- 24 a year, two for each machine: one on a left tower and one on a right tower.
- Job: carries the moving end of a cable chain beside a travelling tower.
- Datum: the chain's end link, x = 0 at the end toward the chain, y = 0 on its centre line, z = 0 on its underside.
- End link: x = -60 to 0, 150 wide, with two M5 screws at x = -30, y = ±20 that reach 5 below z = 0.
- The tower's flat steel wall stands at y = 208 on one tower and at y = -208 on the other.
- The cables enter the wall through a rubber-rimmed hole, 140 across, centred at x = -220, z = 25. Keep clear of it.
- Load: up to 2 m of chain and cables at about 8 kg/m, 160 N, with jerks at each start.
- Dust and spatter.

A flat plate under the link does the whole job. It is laser-cut from 8 mm S235, 140 × 293 mm, and its 140 mm end is welded to the tower's wall.

The chain hangs 208 mm out, so the weld sees 160 N × 208 mm = 33 N m. On 140 × 8 mm that is 22 MPa, and the chain's centre sinks about 0.4 mm. A rib would add a piece for nothing.

The 140 mm gives the weld more length than the 60 mm link needs. It stops 10 mm short of the cable hole's rim. On the free side the plate passes the link by 10 mm.

The two M5 threads go right through and lie symmetrically about the chain's centre line. Turned over, the same plate therefore fits the opposite tower.

The part in CadQuery (millimetres):

```python
"""Trail bracket, drawn for the wall at y = 208. Here z = 0 is the plate's underside, and the chain's end link stands on z = 8."""

import cadquery as cq

CHAIN_END_L = 60
BRACKET_T = 8
BED_HALF = 550
TROUGH_W = 170
TROUGH_T = 6
TRAIL_Y = BED_HALF + (TROUGH_W + TROUGH_T) / 2  # from the tower's middle to the chain's centre line
TRAIL_BRACKET_L = 140
TOWER_HALF = 430

CHAIN_BOLTS = [(-CHAIN_END_L / 2, -20), (-CHAIN_END_L / 2, 20)]

bracket = (
    cq.Workplane("XY")
    .moveTo(-TRAIL_BRACKET_L, -TROUGH_W / 2)
    .rect(TRAIL_BRACKET_L, TRAIL_Y - TOWER_HALF + TROUGH_W / 2, centered=False)
    .extrude(BRACKET_T)
    .pushPoints(CHAIN_BOLTS)
    .circle(5 / 2)
    .cutBlind(BRACKET_T)
)

result = bracket
```
